We need the turning plug that opens and shuts one solvent line. Measure along its axis, outward from the cap's centre.

It lies in a PTFE block. The bore is 7 H8, reamed from 5 to 14.9 mm, with its end at 4.5, where a 1.5 mm hole vents and drains it into the bottle. A 9 mm socket runs from 15.3 to the block's outside at 17.75, with a groove 9.5 mm across and 1 mm wide at its foot. Two 1.5 mm passages meet the bore at right angles: from below at 9 mm, from above at 11.1.

The handle is a 3 x 20 mm dowel, pressed in, crossing the axis at 22.2 and leaning 10° outward. A finger 10 mm up it may need 30 N at most. A quarter turn must shut the line against half a bar, and the plug must stay where it's left, from 5 to 40 °C and after steam at 121 °C. Water, alcohols and acetonitrile pass through. Quantity: 15,000 a year.

The block is PTFE, so the plug is too: both grow alike with heat. It is turned from rod, shank and barb in one chucking, then cross-drilled.

The fit does the sealing and holds the setting. A shank of 7.08 to 7.11 mm is at least 0.058 mm tight, about 2.1 MPa when new against 0.05 in the line. PTFE creeps; in use up to 40 °C I count on a third of that staying, 0.7 MPa, still 14 times the line's. Steam at 121 °C speeds the creep, and how much it leaves I can't work out: steam some plugs in their blocks, then try them shut against half a bar and see that they stay where they're left. At the tightest, 0.11 mm, I work out about 220 N mm, or 22 N at the finger.

The 1.5 mm bore slants by 16.7° to join the two passages. After a quarter turn 4 mm of land separates the openings. The tip is tapered to enter the bore.

The 8.9 mm head stops on the socket's floor. A 9.3 mm barb just behind its shoulder snaps into the groove, clear of the sealing bore. It has a ramp each way, so the plug can be pulled out again. The pin's hole is 2.9 mm, for a press fit.

The model, in OpenSCAD:

```openscad
// Stopcock plug.

$fn = 96;

PORT_R = 11.5;
DIP_R = 9;  // the passage from below
PASSAGE_D = 1.5;
PASSAGE_R = PORT_R - 0.4;  // the passage from above
HEAD_D = 8.9;
HEAD_END = 26;
HEAD_EDGE = 0.8;
SHOULDER = 15.3;
BORE_D = 7;
PLUG_GRIP = 0.08;
PLUG_TIP = 5;
TIP_LEAD = 0.6;
TIP_EASE = 0.25;
BARB_D = 9.3;
BARB_IN = 0.4;
BARB_LAND = 0.2;
BARB_OUT = 0.35;
OBLIQUE = atan((PASSAGE_R - DIP_R) / BORE_D);  // an oblique bore meets both passages only once in a turn
PIN_L = 20;
PIN_AT = 22.2;
PIN_LEAN = 10;
PIN_HOLE = 2.9;

// From the tip to the back of the barb, which stays outside the sealing bore and has a ramp each way.
// Points are [radius, position along the axis].
function plug_outline() =
    let (shank = (BORE_D + PLUG_GRIP) / 2, crest = SHOULDER + BARB_IN)
    [
        [shank - TIP_EASE, PLUG_TIP],
        [shank, PLUG_TIP + TIP_LEAD],
        [shank, SHOULDER],
        [HEAD_D / 2, SHOULDER],
        [BARB_D / 2, crest],
        [BARB_D / 2, crest + BARB_LAND],
        [HEAD_D / 2, crest + BARB_LAND + BARB_OUT]
    ];

// The rounded edge at the end of the head.
function head_edge() = [
    for (i = [0 : 24])
        let (a = i * 90 / 24)
        [HEAD_D / 2 - HEAD_EDGE * (1 - cos(a)), HEAD_END - HEAD_EDGE * (1 - sin(a))]
];

module plug() {
    difference() {
        rotate([0, 90, 0])
            rotate_extrude()
                polygon(concat([[0, PLUG_TIP]], plug_outline(), head_edge(), [[0, HEAD_END]]));

        translate([(PASSAGE_R + DIP_R) / 2, 0, 0])
            rotate([0, OBLIQUE, 0])
                cylinder(d = PASSAGE_D, h = 2 * BORE_D, center = true);

        translate([PIN_AT, 0, 0])
            rotate([0, PIN_LEAN, 0])
                cylinder(d = PIN_HOLE, h = PIN_L, center = true);
    }
}

plug();
```
